Inside an oil diffusion pump of 800 mm bore, this drum stands on the boiler floor, encloses the boiling oil and feeds vapour to the lowest ring nozzle. Heights are from the floor. Its top face, at 477 mm, carries the next stage on three spacers that reach 20 mm inward; that stage's skirt is 760 mm inside and must leave a 6 mm throat round the drum. A splash baffle is welded inside at 135 mm, and a lifting bar, 50 mm wide and 12 mm thick, across the foot at 2 mm. The bar lifts the whole stack, about 755 N. Condensed oil must run back in from the wall without letting vapour out; it lies 23 mm deep cold, under an estimated 2.1 mbar. The jet's estimated 4.4 N of thrust must hold back 0.6 mbar between drum and bore. Oil vapour is at about 240 °C. Build rate is 60 a year.

The throat sets the drum at 748 mm outside, which leaves a 26 mm ring to the bore. There the jet holds 4.4 N / 63,200 mm² = 70 Pa, or 0.70 mbar. With a ring wider than about 30 mm it would fall below 0.6. The thrust is an estimate, so the first pump must confirm it.

Twelve 10 mm holes near the floor let the oil back in. Their top edges are 13 mm up, 10 mm under the cold level. Boiler pressure raises the oil outside by about 20 mm, but the outer ring is narrow, so the level inside drops only some 2 mm and the holes stay sealed. They start 15° from the lifting bar, clear of its ends.

The drum is spun from 2 mm DC01 sheet and nickel plated against rust. It only widens downward, to a foot 752 mm inside, so it comes off its former. The top edge turns inward to seat the spacers.

The part in OpenSCAD (millimetres):

```openscad
// Jet base. z = 0 is the underside of the rim, 475 mm above the boiler floor.
// FLOOR_Z, BASE_Z and RETURN_Z are heights above the pump's bottom edge.

$fn = 96;

FLOOR_Z = 165;
JET_T = 2;
JET_CORNER = 6;
RIM_W = 20;
FOOT_H = 55;
BASE_R = 372;
BASE_Z = 640;
FOOT_R = 376;
// oil return holes
RETURN_D = 10;
RETURN_Z = FLOOR_Z + 8;
RETURN_AZ = [15:30:345];

SPIN_FN = 240;
CORNER_STEP = 11.25; // degrees per facet of a profile corner
eps = 0.1;

function unit(v) = v / norm(v);
function left(v) = [-v.y, v.x];

// The rounded corner b of the path a, b, c, moved to the left by t.
function corner(a, b, c, r, t) =
    let (
        u = unit(b - a),
        v = unit(c - b),
        turn = atan2(cross(u, v), u * v),
        side = sign(turn),
        centre = b + unit(v - u) * r / cos(turn / 2),
        start = atan2(u.y, u.x) - 90 * side,
        n = ceil(abs(turn) / CORNER_STEP - 0.001)
    )
    [for (i = [0:n])
        let (angle = start + turn * i / n)
        centre + (r - side * t) * [cos(angle), sin(angle)]];

// A profile with rounded corners, moved to the left by t.
function wall(p, t) =
    let (n = len(p) - 1)
    concat(
        [p[0] + t * left(unit(p[1] - p[0]))],
        [for (i = [1:n - 1]) each corner(p[i - 1], p[i], p[i + 1], JET_CORNER, t)],
        [p[n] + t * left(unit(p[n] - p[n - 1]))]
    );

function reversed(p) = [for (i = [len(p) - 1:-1:0]) p[i]];

// A place on a wall: z points outward, y up.
module radial(az, r, z) {
    rotate([0, 0, az])
        translate([r, 0, z])
            rotate([90, 0, 90])
                children();
}

// A spun shell from its inside profile.
module spun(profile, thickness = JET_T) {
    rotate_extrude($fn = SPIN_FN)
        polygon(concat(wall(profile, 0), reversed(wall(profile, thickness))));
}

BASE_STEP = FLOOR_Z + FOOT_H - BASE_Z;
BASE_PROFILE = [
    [BASE_R - RIM_W, 0],
    [BASE_R, 0],
    [BASE_R, BASE_STEP + FOOT_R - BASE_R],
    [FOOT_R, BASE_STEP],
    [FOOT_R, FLOOR_Z - BASE_Z]
];

difference() {
    spun(BASE_PROFILE);
    for (az = RETURN_AZ)
        radial(az, FOOT_R + JET_T, RETURN_Z - BASE_Z)
            translate([0, 0, -3 * JET_T])
                cylinder(d = RETURN_D, h = 3 * JET_T + eps);
}
```
